At each lower corner of a machine of up to 250 kg, a plate joins a post to a levelling foot that stands beside the post's axis. Measured inward from that axis, the 40 x 40 mm post ends at 20 mm and has an M8 thread in its core; a 40 mm wide sill rail starts there, its underside level with the post's end and slotted for M8 nuts, and the foot's M12 stem rises at 47 mm through a 14 mm hole in the rail, locked from below by a nut 18 mm across flats. The height is set with a spanner on the shop floor, two feet may have to carry the whole machine at 1230 N each, and 800 plates are needed a year.

The foot pushes up 47 mm from the post's axis, so this plate must work as a short lever as well as a nut. I mill it from 6061-T6, 80 x 40 x 12 mm, to lie under both the post and the first 40 mm of the sill rail.

The M12 thread goes straight through and so has 12 mm of engagement, one diameter. If the plate alone took the lever from the post's face, it would see 1230 x 27 / (40 x 12² / 6) = 35 MPa, and slightly more beside the nearer screw hole. That is low for this alloy.

Two M8 screws hold it, one in the post's core and one in the rail's slot, 30 mm apart. Their heads sit in counterbores 15 mm wide and 8 mm deep, flush with the underside. Standing proud, the inner head would block the lock nut's spanner, as the nut's corners come within 37 mm of the post's axis.

The model, in CadQuery:

```python
"""Foot plate. The origin lies under the middle of the post, x points inward."""

import cadquery as cq

CLEAR = {3: 3.4, 4: 4.5, 5: 5.5, 6: 6.6, 8: 9, 10: 11}
GRID = 40
HEAD_SINK = 15
FOOT_PLATE_L, FOOT_PLATE_T, FOOT_SCREW_IN, FOOT_IN = 80, 12, 30, 47  # screw and stem, inward from the post's middle
FOOT_SINK = 8  # the screws' heads lie flush, clear of the foot's lock nut and its spanner
FOOT_THREAD = 12

screws = [(0, 0), (FOOT_SCREW_IN, 0)]
plate = (
    cq.Workplane("XY")
    .moveTo((FOOT_PLATE_L - GRID) / 2, 0)
    .rect(FOOT_PLATE_L, GRID)
    .extrude(-FOOT_PLATE_T)
    .pushPoints(screws)
    .hole(CLEAR[8])
    .pushPoints([(FOOT_IN, 0)])
    .hole(FOOT_THREAD)
)
heads = (
    cq.Workplane("XY", origin=(0, 0, -FOOT_PLATE_T))
    .pushPoints(screws)
    .circle(HEAD_SINK / 2)
    .extrude(FOOT_SINK)
)

result = plate.cut(heads)
```
